- Closes the outer end of a robot wrist's reducer and keeps its oil in.
- z = 0 is the reducer's flange face; z runs outward. Sizes in mm.
- Reducer: flange 216 diameter; a 164 diameter rim stands 6 proud; an O-ring lies in the flange between 170 and 177 diameter. Nothing inside stands higher than the rim.
- Twelve M8 screws on a 192 circle, every 30° from 15°, pass through the cap and the 16 thick flange into the wrist's housing. They also hold the reducer there.
- Each screw pulls about 27 kN. Together they must transmit 2,800 Nm by friction.
- Screw heads must not protrude.
- Iron dust and coolant mist outside, IP65. It hangs at the arm's end, so weight counts.
- 2,000 a year.

A round cover at the end of an arm should be light, so I turn it from 6061-T6, then counterbore and drill it.

It is 216 mm across, like the flange, and 32 mm deep. A 164.04 mm bore centres it on the reducer's rim. The bore is 24 mm deep, which leaves an 8 mm end wall and 18 mm of room beyond the rim. The flat face round the bore closes on the O-ring.

The screws clamp the reducer through this cap, so its rim is solid between them. Counterbores of 17 mm sink the heads with their washers and leave 18 mm of metal under each. Friction holds 12 × 27 kN × 0.15 × 0.096 m = 4.7 kNm, above the 2.8 asked.

The weak spot is under the heads: 27 kN on a bare 13 mm head round a 9 mm hole is about 390 MPa, some 40% more than this alloy's yield of 275. The heads would sink in and the screws lose preload. So each screw gets a hardened steel washer, 16 mm across and 1.6 mm thick, which brings the pressure down to about 200 MPa, and the counterbores are wide enough to take it. The heads still lie 4.4 mm below the outer face, and screws 50 mm long reach 14.4 mm into the housing. Settling and loss of preload must still be tested.

The model, in CadQuery:

```python
"""Reducer cap."""

import cadquery as cq

LEAD = 0.5
CLEAR = {3: 3.4, 4: 4.5, 5: 5.5, 6: 6.6, 8: 9, 10: 11, 12: 13.5, 16: 17.5, 24: 25}
CASE_PCD, CASE_SCREWS, CASE_SCREW = 192, 12, 8

cap = (
    cq.Workplane("XY")
    .circle(216 / 2)
    .extrude(32)
    .edges("%CIRCLE")
    .chamfer(LEAD)
)

cap = cap.cut(cq.Workplane("XY").circle(164.04 / 2).extrude(24))
cap = cap.faces("<Z").edges(cq.selectors.RadiusNthSelector(0)).chamfer(LEAD)

# Screw holes
cap = (
    cap.copyWorkplane(cq.Workplane("XY", origin=(0, 0, 32)))
    .polarArray(CASE_PCD / 2, 15, 360, CASE_SCREWS)
    .cboreHole(CLEAR[CASE_SCREW], 17, 14)  # each takes a hardened washer, 16 x 1.6, under the screw's head
)

result = cap
```
